The port control surface of a flying wing drone turns 31 degrees up and down about its top front edge, along a hinge swept back 6 degrees, made of 25 mm glass-filament tape stuck over the top of the joint. It continues a wing section that is 7.7 mm thick at the hinge and 3.2 mm at the trailing edge, 36 mm behind, with a flat top; the bay is 286 mm wide across the span and both its ends lie fore and aft. Taking the hinge line's inner end as datum, a horn with three M2 screws on a 13 mm circle, which thread into a nylon backplate underneath, stands 51 mm along and 16 mm aft, where a rod pushes with up to 23 N, 18 mm above the top, while the air adds up to 3.9 N; 200 a year, used outdoors.

It is driven near one end, so the long outer part must not twist away from the air load. Foam this thin would. Cedar is stiff enough and light, and it can be sawn as one long tapered strip, which needs no mould.

The section tapers like the wing's. Below the hinge the nose keeps a 0.8 mm land and is then bevelled back at 42 degrees from upright, so that 31 degrees of down travel doesn't jam it against the wing.

The strip is cut to about 285 mm along the hinge. Its ends are sawn fore and aft, with at least 1 mm free at each. Three 2.2 mm holes go right through for the horn, so the screws clamp the wood from both sides and don't rely on thread in soft cedar. Paint keeps damp out.

CAD program (OpenSCAD, mm):

```openscad
// Left elevon.

$fn = 96;

FLANK_X = 120;
RIB_T = 0.5;
EDGE = 1.6;  // half the trailing edge, the least that foam fills
ROOT_REFLEX = 2;  // how far the trailing edge is swept up over the leading edge
TIP_REFLEX = 3;
ROOT_X = FLANK_X + RIB_T;
TIP_X = 614;
ROOT_CHORD = 361;
TIP_CHORD = 151;
TIP_NOSE_Y = -261;
TIP_RISE = 2;
TOP_SLOPE = 0.04;  // the slopes of the section's straight run
BOTTOM_SLOPE = 0.085;
ELEVON_X = 329;
ELEVON_CHORD = 36;
ELEVON_END = 612.5;
ELEVON_BEVEL = 42;
HINGE_GAP = 0.5;
LAND = 0.8;
LINK_X = 378;
HORN_Y = -368;
HORN_PIN = [9.5, 18];
HORN_PCD = 13;
HORN_HOLE = 2.2;
HORN_SCREWS = [for (turn = [0, 120, 240]) HORN_PCD / 2 * [sin(turn), -cos(turn)]];

eps = 0.01;

function unit(v) = v / norm(v);

// Trailing edge y and its height at a place along the span.
function span_part(x) = (x - ROOT_X) / (TIP_X - ROOT_X);
function tail_y(x) = -ROOT_CHORD + (TIP_NOSE_Y - TIP_CHORD + ROOT_CHORD) * span_part(x);
function tail_z(x) = ROOT_REFLEX + (TIP_RISE + TIP_REFLEX - ROOT_REFLEX) * span_part(x);

// The point on the flat rear part of the upper (way 1) or lower surface.
function straight_run(x, y, way = 1) =
    [x, y, tail_z(x) + way * (EDGE + (way > 0 ? TOP_SLOPE : BOTTOM_SLOPE) * (y - tail_y(x)))];

function hinge_point(x) = straight_run(x, tail_y(x) + ELEVON_CHORD);

// On top of the hinge line at the elevon's inner end; X runs along the hinge, Y forward.
start = hinge_point(ELEVON_X);
along = unit(hinge_point(TIP_X) - start);
aft = straight_run(ELEVON_X, start.y - 1) - start;
normal = unit(cross(aft, along));
forward = cross(normal, along);

function local(point) = [along, forward, normal] * (point - start);

HINGE_LEAN = (tail_y(ROOT_X) - tail_y(TIP_X)) / (TIP_X - ROOT_X);
ELEVON_LONG = round(norm(hinge_point(ELEVON_END) - start));

// The horn lies on the top face, with its X as near to starboard as it can.
horn_origin = straight_run(LINK_X - normal.x * HORN_PIN[1], HORN_Y);
horn_x = unit([1, 0, 0] - normal * normal.x);
horn_y = cross(normal, horn_x);
horn_holes = [for (p = HORN_SCREWS) local(horn_origin + horn_x * p.x + horn_y * p.y)];

// Across the hinge: y forward of the hinge line, z over the top face.
module elevon_section() {
    tail = tail_y(ELEVON_X);
    top = local(straight_run(ELEVON_X, tail));
    low = local(straight_run(ELEVON_X, tail, -1));
    front = local(straight_run(ELEVON_X, tail + ELEVON_CHORD, -1));
    rate = (front.z - low.z) / (front.y - low.y);
    bevel = 1 / tan(ELEVON_BEVEL);
    y = (-LAND + bevel * HINGE_GAP - low.z + rate * low.y) / (rate - bevel);
    polygon([
        [-HINGE_GAP, 0],
        [top.y, 0],
        [top.y, low.z],
        [y, low.z + rate * (y - low.y)],
        [-HINGE_GAP, -LAND]
    ]);
}

// In the hinge's plane: a band as long as the elevon, with ends that lie fore and aft.
module hinge_band(front, rear) {
    polygon([
        for (p = [[0, front], [ELEVON_LONG, front], [ELEVON_LONG, rear], [0, rear]])
            [p.x - p.y * HINGE_LEAN, p.y]
    ]);
}

mirror([1, 0, 0])
difference() {
    intersection() {
        rotate([90, 0, 90])
            linear_extrude(4 * ELEVON_LONG, center = true)
                elevon_section();
        translate([0, 0, -20])
            linear_extrude(25)
                hinge_band(5, -50);
    }
    for (p = horn_holes)
        translate([p.x, p.y, -20])
            cylinder(h = 20 + 1 + eps, d = HORN_HOLE);
}
```
